This block carries two pneumatic grippers and feeds them air. All places are from the centre of the arm's face, z up. A 4 mm plate lies on top, with M5 screws at (±48.2, ±9.6) and 3 mm dowels at (±48.2, 0); four M6 screw heads, 6 mm high, hang below it on a 50 mm circle. The grippers' seats face 45 degrees down and outward, with centres at x ±34, z -52.3, half a turn apart. On each seat, M4 screws stand ±27.7 along the slope and ±7 across; the air ports lie at (0, -6) and 5.3 up the slope at +6. Two valves sit on the front, centred at x ±21.45, z -36, each with four ports 7.5 apart in a row: supply innermost, exhaust outermost. M2 screws hold them at x -28.95 and 13.95, z -33, and at x -13.95 and 28.95, z -39. A cover closes over them on a gasket, with M3 screws at x ±52, z -17.3 and at x 0, z -62. A G1/8 inlet and M5 exhaust throttles belong on the back. Air reaches 6.9 bar; each gripper with its part weighs 2.1 kg. Yearly need: 150.

Air has to get from one inlet through two valves to two sloping seats without hoses. Holes drilled square to a seat rise at 45 degrees, so ports 5.3 mm apart along the slope arrive 7.5 mm apart at the valve's height, in line with its ports. A third hole of 5 mm from each seat runs 38.8 deep, past the valve's supply port to the inlet bore, and is plugged at its mouth.

The block is 31 mm thick and milled from 6061-T6: front, back and top in a vise, the seats tilted. A pocket of 84 x 25 x 17 in the top and a 20 mm well in the front save weight; 2.9 mm remains between pocket and inlet thread. Reliefs 13 wide and 6.5 deep clear the arm's screw heads.

Each seat has two 4 mm dowel holes, at -17 and +20 along the slope. They are uneven, so a gripper can't go on turned round with its ports crossed.

The model, in CadQuery:

```python
"""Hub."""

import math
import cadquery as cq

PRESS = -0.02
LEAD = 0.3  # lead-in chamfers
REAM_STOCK, REAM_ROOM = 0.2, 0.7
PITCH = {2: 0.4, 3: 0.5, 4: 0.7, 5: 0.8, 6: 1.0}
TAP_ROOM = 2  # pitches of drilled hole under a thread
FLANGE_T = 4
BOLT_R = 25
ARM_BOLTS = [(BOLT_R * math.cos(math.radians(a)), BOLT_R * math.sin(math.radians(a))) for a in (45, 135, 225, 315)]
EAR_X, EAR_Y = 48.2, 9.6
EAR_SCREWS = [(i * EAR_X, j * EAR_Y) for i in (-1, 1) for j in (-1, 1)]
EAR_DOWELS = [(-EAR_X, 0), (EAR_X, 0)]
EAR_THREAD, EAR_DOWEL_DEPTH = 9.4, 7
HUB_T = 31
TILT = 45
SLOPE = math.sin(math.radians(TILT))
FACE_X, FACE_Z = 34, -52.3  # middle of a gripper's seat
APEX_Z, HUB_TIP_R = FACE_Z - FACE_X, 15
SIDE_R, SIDE_X, SIDE_Z = 42.5, 16, -24  # the curved flanks and their centres
RELIEF_D, RELIEF_DEPTH = 13, 6.5  # room for the heads of the arm's screws
HUB_POCKET, HUB_POCKET_R, HUB_POCKET_DEPTH = (84, 25), 6.5, 17
HUB_WELL_D, HUB_WELL_Z, HUB_WELL_DEPTH = 20, -48, 27  # saves weight
SEAT_SCREWS = [(i * 27.7, j * 7) for i in (-1, 1) for j in (-1, 1)]
SEAT_DOWELS = [(-17, 0), (20, 0)]  # uneven, so that the gripper seats only with its ports in line
SEAT_THREAD, SEAT_DOWEL_DEPTH = 9.2, 6
VALVE_Z, VALVE_PITCH = -36, 7.5
PORT_STEP = VALVE_PITCH * SLOPE
PORTS = [(0, -6), (-PORT_STEP, 6)]  # on a seat: the first shuts the gripper's jaws, the second opens them
FEED = (PORT_STEP, 0)
PORT_D, VALVE_PORT_D, FEED_D, FEED_DEPTH = 3.3, 3, 5, 38.8
EXPANDER_D, EXPANDER_SEAT = 6, 6.5
VALVE_X = FACE_X + FACE_Z - VALVE_Z + VALVE_PITCH / 2
VALVE_PORTS = [k * VALVE_PITCH for k in (-1.5, -0.5, 0.5, 1.5)]  # supply, two outlets, exhaust
VALVE_SCREWS = [(-VALVE_PITCH, 3), (VALVE_PITCH, -3)]
VALVE_THREAD = 4.4
INLET_Z, INLET_DEPTH, INLET_THREAD = -28.8, 19, 8
G18_D = 9.73
G18_CORE = 8.8
EXHAUST_THREAD = 6
COVER_SCREWS = [(-52, -17.3), (52, -17.3), (0, -62)]
COVER_THREAD = 8.4


def pos(*place):
    return cq.Location(cq.Vector(*place))


def rot(axis, angle):
    return cq.Location(cq.Vector(0, 0, 0), cq.Vector(*axis), angle)


FLIP, HALF_TURN = rot((0, 1, 0), 180), rot((0, 0, 1), 180)
SEATS = [turn * pos(-FACE_X, 0, FACE_Z) * rot((0, 1, 0), TILT) for turn in (cq.Location(), HALF_TURN)]
HUB_FRONT = cq.Location(cq.Plane.named("XZ", (0, -HUB_T / 2, 0)))
HUB_BACK = HALF_TURN * HUB_FRONT
VALVES = [HUB_FRONT * pos(0, VALVE_Z) * turn * pos(VALVE_X, 0) for turn in (HALF_TURN, cq.Location())]


def turned(*points):
    """A solid of revolution about z through (radius, z) points."""
    return cq.Workplane("XZ").polyline(points).close().revolve(360, (0, 0), (0, 1)).val()


def stepped(*steps, lead=0):
    """A hole of (diameter, depth) steps, widest first."""
    r = steps[0][0] / 2
    points, top = [(0, 0), (r + lead, 0)], lead
    for d, depth in steps:
        points += [(d / 2, -top)] if top else []
        points += [(d / 2, -depth)]
        top = depth
    return turned(*points, (0, -top))


def tapped(d, depth):
    return stepped((d, depth), (d - PITCH[d], depth + TAP_ROOM * PITCH[d]))


def passage(d, depth):
    """A drilled air passage with the drill's point."""
    return turned((0, 0), (d / 2, 0), (d / 2, -depth), (0, -depth - d / 2 * math.tan(math.radians(20))))


def reamed(d, depth):
    return stepped((d, depth), (round(d) - REAM_STOCK, depth + REAM_ROOM), lead=LEAD)


def sink(part, hole, places, face=cq.Location(), turn=cq.Location()):
    """Takes the hole out of the part at each place on a face."""
    for place in places:
        part = part.cut(hole.moved(face * pos(*place) * turn))
    return part


def vee(apex, top, tip_r):
    return (
        cq.Workplane("XZ")
        .polyline([(0, apex), (top - apex, top), (apex - top, top)])
        .close()
        .extrude(HUB_T / 2, both=True)
        .edges("<Z")
        .fillet(tip_r)
    )


def hub_blank():
    return (
        cq.Workplane("XZ")
        .moveTo(0, SIDE_Z)
        .slot2D(2 * (SIDE_X + SIDE_R), 2 * SIDE_R)
        .extrude(HUB_T / 2, both=True)
        .moveTo(0, SIDE_Z + APEX_Z / 2)
        .rect(2 * (SIDE_X + SIDE_R - 2), -APEX_Z)
        .extrude(HUB_T / 2, both=True)
        .intersect(vee(APEX_Z, -FLANGE_T, HUB_TIP_R))
    )


def passage_depth(x):
    """From a seat to just past the valves' ports."""
    return (VALVE_Z - FACE_Z) / SLOPE + x + PORT_D / 2


def valve_port_depths(seat):
    """From the hub's front to the feed and the two passages of a seat."""
    return [HUB_T / 2 + (seat * pos(*place)).toTuple()[0][1] + 1 for place in (FEED, *PORTS)]


top = pos(0, 0, -FLANGE_T)
pocket = (
    cq.Workplane("XY", origin=(0, 0, -FLANGE_T))
    .rect(*HUB_POCKET)
    .extrude(-HUB_POCKET_DEPTH)
    .edges("|Z")
    .fillet(HUB_POCKET_R)
)
hub = hub_blank().cut(pocket)
hub = sink(hub, stepped((RELIEF_D, RELIEF_DEPTH)), ARM_BOLTS, top)
hub = sink(hub, tapped(5, EAR_THREAD), EAR_SCREWS, top)
hub = sink(hub, reamed(3 + PRESS, EAR_DOWEL_DEPTH), EAR_DOWELS, top)
hub = sink(hub, stepped((HUB_WELL_D, HUB_WELL_DEPTH)), [(0, HUB_WELL_Z)], HUB_FRONT)
hub = sink(hub, tapped(3, COVER_THREAD), COVER_SCREWS, HUB_FRONT)
hub = sink(hub, stepped((G18_D, INLET_THREAD), (G18_CORE, INLET_DEPTH)), [(0, INLET_Z)], HUB_BACK)
for seat, valve in zip(SEATS, VALVES):
    hub = sink(hub, tapped(4, SEAT_THREAD), SEAT_SCREWS, seat, FLIP)
    hub = sink(hub, reamed(4 + PRESS, SEAT_DOWEL_DEPTH), SEAT_DOWELS, seat, FLIP)
    hub = sink(hub, stepped((EXPANDER_D, EXPANDER_SEAT), (FEED_D, FEED_DEPTH)), [FEED], seat, FLIP)
    for port in PORTS:
        hub = sink(hub, passage(PORT_D, passage_depth(port[0])), [port], seat, FLIP)
    for x, depth in zip(VALVE_PORTS, valve_port_depths(seat)):
        hub = sink(hub, passage(VALVE_PORT_D, depth), [(x, 0)], valve)
    hub = sink(hub, stepped((VALVE_PORT_D, HUB_T - EXHAUST_THREAD)), [(VALVE_PORTS[3], 0)], valve)
    hub = sink(hub, tapped(5, EXHAUST_THREAD), [(VALVE_PORTS[3], 0, -HUB_T)], valve, FLIP)
    hub = sink(hub, tapped(2, VALVE_THREAD), VALVE_SCREWS, valve)

result = hub
```
